Please design the part that closes the front end of a router bed's side beam and holds one side of the front panel. The beam is a 150 mm square steel tube with an 8 mm wall. Measure from its centreline and its top face.

The panel's flat margin lies against your part and ends 95 mm outboard of the centreline. Two M5 screws hold it there, 81 mm outboard, at 12 and 128 mm below the top. Your part must stay hidden behind the panel and must not rise above the beam.

A rail bar runs along the beam's outer side and ends at your part. It fills the space from 75 to 85 mm outboard, between 15 and 105 mm below the top. The screws may come through, but must miss it.

The load is the panel with its buttons, and a hand pushing them. The same part should serve both sides. We need 600 a year.

The part has to close a tube and reach past it on one side, so a single flat plate does both. I cut it by laser from 6.35 mm S235, which welds to the tube. That thickness gives an M5 thread more than one diameter of engagement, so no nuts are needed behind.

The plate is 170 wide. It starts flush with the tube's inner side and stands 20 past the outer side, level with the panel's edge. It is flush with the tube's top and 148 high.

The two threads sit in the ear, 14 from its edge. At 12 and 128 below the top they pass just above and well below the rail bar, so the screw ends can stand out behind. They are tapped after welding, when heat can no longer pull them out of place.

Nothing on the plate has a front or a back, so turning it round makes it fit the other side.

The part in OpenSCAD (millimetres):

```openscad
// Front end plate.

$fn = 96;

SHEET = 1.9;
PLATE_6 = 6.35;
BED_END = 1495;
BED_SIDE = 680;
BED_TOP = 780;
TUBE = 150;
BED_INNER = BED_SIDE - TUBE;
LEG_Y = BED_SIDE - TUBE / 2;
SKIRT_Y = 700;
LAND_X = -BED_END - PLATE_6 - SHEET;

PANEL_SCREWS = [for (z = [652, 768]) [LAND_X, 686, z]];

// A box between two x, two y and two z.
module block(x, y, z) {
    translate([x[0], y[0], z[0]])
        cube([x[1] - x[0], y[1] - y[0], z[1] - z[0]]);
}

// Holes that run from each spot into the work, along +x.
module holes(spots, d, depth) {
    for (at = spots)
        translate(at)
            rotate([0, 90, 0])
                cylinder(d = d, h = depth);
}

difference() {
    block([-PLATE_6, 0], [BED_INNER - LEG_Y, SKIRT_Y - LEG_Y], [2 - TUBE, 0]);
    translate([BED_END, -LEG_Y, -BED_TOP])
        holes(PANEL_SCREWS, 5, 10);
}
```
